A 1.8 kg quartz drum has to be drawn out of a level furnace tube by two gloved fingers or a hook of 4 to 6 mm wire. This part is what they take hold of.

With the drum's flat end face as datum, it joins two round quartz studs, 10 mm across, centred 35 mm either side of the drum's axis. Their tops are 3 mm in front of the face. A pip 1.5 mm high stands on the axis between them. There is 57 mm of free length in front of the face.

Everyday pulls are about 25 N. A stuck drum may rarely see 200 N, along the axis. The part stays in the furnace during the run, in vacuum or clean gas, on the cooler side of a 1,000 °C zone, and must not contaminate wafers. 200 are needed a year.

Since the studs are quartz and the joint must survive the furnace, I use quartz as well: a single solid 10 mm rod, the studs' own size, so the legs weld on flush.

About 121 mm of rod is bent twice in the flame to a square U. One piece has no joints at the corners, and two equal bends of 15 mm on the centre line need only one form. They leave 40 mm of straight bar.

The legs run 32 mm to the bar's centre line. On the studs, the bar's far side stands 40 mm off the drum, inside the 57 mm available, and the opening is 60 × 30 mm for fingers or hook.

Taking the bar as freely supported over 70 mm, 200 N gives 200 × 70 / 4 / 98 = 36 MPa. That is an upper bound, against a strength of about 48. At 25 N it is 4.5 MPa, under the lasting limit of 6.8.

The model, in build123d:

```python
"""Handle. One quartz rod, bent in the flame to a square U. The legs end on z = 0, the tops of the studs; the drum's face is z = -3."""

from build123d import *

HANDLE_W = 80
HANDLE_H = 40
ROD_D = 10
BEND_R = 1.5 * ROD_D
FOOT_R = 3  # height of the drum's studs, which the legs are welded to
LEG_X = (HANDLE_W - ROD_D) / 2
LEG_L = HANDLE_H - ROD_D / 2 - FOOT_R

with BuildPart() as handle:
    with BuildLine(Plane.XZ):
        FilletPolyline((-LEG_X, 0), (-LEG_X, LEG_L), (LEG_X, LEG_L), (LEG_X, 0), radius=BEND_R)
    with BuildSketch():
        with Locations((-LEG_X, 0)):
            Circle(ROD_D / 2)
    sweep()

result = handle.part
```
